A position switch slides into the T-slot of an air cylinder, and this part protects its electronics. Heights count from the slot's floor.

- Slot: 6.5 mm wide inside up to 4.0 mm, then a 5.3 mm mouth up to the barrel's face at 5.4 mm (5.0 mm at the end caps). It is 49.5 mm long and open at the end.
- The switch must lock anywhere along the slot, from outside, with a small key. Nothing may stand above the barrel's face.
- Circuit board 19 x 4.2 x 0.8 mm, parts on one side within 3.1 mm width and 2.3 mm height. They face outward; the bare side faces the slot's floor.
- A lamp 1.6 mm from the board's end must be visible from outside.
- A 3 mm cable leaves along the slot; 6 mm of its sheath must be held.
- Clear resin is poured in around everything.
- Indoor machine use, 24 V, 6,000 a year.

The slot leaves very thin walls, so the housing is moulded in glass-filled polyamide, PA6-GF30. It is open toward the slot's floor: board and cable go in from there, and the resin closes it. The die parts on that side, with 1° of draft.

The foot is 6.2 mm wide and the back 5.0 mm, each 0.3 mm less than the slot. An M2 grub screw, 2.4 mm from the closed end, pushes on the floor and lifts the housing by 0.3 mm until its shoulders, 3.7 mm up, bear on the lips. At 5.1 mm high it then lies flush with the barrel's face.

The board's seat is 19.2 x 4.4 mm. Above it a trough 3.4 mm wide and 4.2 mm deep takes the parts and the 3 mm cable, and leaves a 0.9 mm roof. A 1.6 mm window in the roof, filled by the clear resin, shows the lamp. The length of 31 mm includes 6 mm for the sheath.

The part in CadQuery (millimetres):

```python
"""Switch housing: x runs along the slot from the closed end, z = 0 is the open side, 0.3 mm above the slot's floor when locked.

SLOT_LIP_X and SLOT_FLOOR_X count from the cylinder's axis.
"""

import cadquery as cq

SLOT_LIP_X, SLOT_FLOOR_X = 18.6, 14.6
SWITCH_LENGTH, SWITCH_HEIGHT, SWITCH_LIFT = 31.0, 5.1, 0.3
SWITCH_FOOT, SWITCH_BACK, SWITCH_DRAFT = 6.2, 5.0, 1.0
SWITCH_SHOULDER = SLOT_LIP_X - SLOT_FLOOR_X - SWITCH_LIFT
GRUB_X = 2.4
GRUB_D = 2.0
TROUGH_X, TROUGH_WIDTH, TROUGH_DEPTH, SWITCH_FILLET = 4.8, 3.4, 4.2, 0.25
BOARD_LENGTH, BOARD_WIDTH, BOARD_THICK, BOARD_Z, BOARD_PLAY = 19.0, 4.2, 0.8, 0.5, 0.1
BOARD_X = TROUGH_X + BOARD_PLAY
LAMP_X = 1.6
WINDOW_D = 1.6


def drafted_block(x, z, length, width, radius, height):
    """A block with rounded corners, drafted upwards, its low end at x and its foot at z."""
    outline = cq.Sketch().rect(length, width).vertices().fillet(radius)
    return (
        cq.Workplane("XY", origin=(x + length / 2, 0, z))
        .placeSketch(outline)
        .extrude(height, taper=SWITCH_DRAFT)
    )


def switch_room():
    """The board's seat and the trough for its parts and the cable, drafted from the open side."""
    seat = drafted_block(
        TROUGH_X, 0, BOARD_LENGTH + 2 * BOARD_PLAY, BOARD_WIDTH + 2 * BOARD_PLAY, SWITCH_FILLET, BOARD_Z + BOARD_THICK
    )
    trough = drafted_block(
        TROUGH_X + 0.3, 0, SWITCH_LENGTH - TROUGH_X + 1, TROUGH_WIDTH, 2 * SWITCH_FILLET, TROUGH_DEPTH
    )
    window = (
        cq.Workplane("XY", origin=(BOARD_X + LAMP_X, 0, TROUGH_DEPTH))
        .circle(WINDOW_D / 2)
        .extrude(SWITCH_HEIGHT - TROUGH_DEPTH)
    )
    return seat.union(trough).faces(">Z").edges().fillet(SWITCH_FILLET).union(window)


def switch_outside():
    foot = drafted_block(0, 0, SWITCH_LENGTH, SWITCH_FOOT, 0.8, SWITCH_SHOULDER)
    back = drafted_block(
        0.4, SWITCH_SHOULDER, SWITCH_LENGTH - 0.8, SWITCH_BACK, 0.6, SWITCH_HEIGHT - SWITCH_SHOULDER
    )
    # the inner edges of the shoulder, around the back's foot
    shoulder = cq.selectors.BoxSelector(
        (0.3, -SWITCH_BACK / 2 - 0.1, SWITCH_SHOULDER - 0.1),
        (SWITCH_LENGTH - 0.3, SWITCH_BACK / 2 + 0.1, SWITCH_SHOULDER + 0.1),
        boundingbox=True,
    )
    return foot.union(back).edges(shoulder).fillet(SWITCH_FILLET)


grub_hole = cq.Workplane("XY", origin=(GRUB_X, 0, 0)).circle(GRUB_D / 2).extrude(SWITCH_HEIGHT)

result = switch_outside().cut(switch_room()).cut(grub_hole)
```
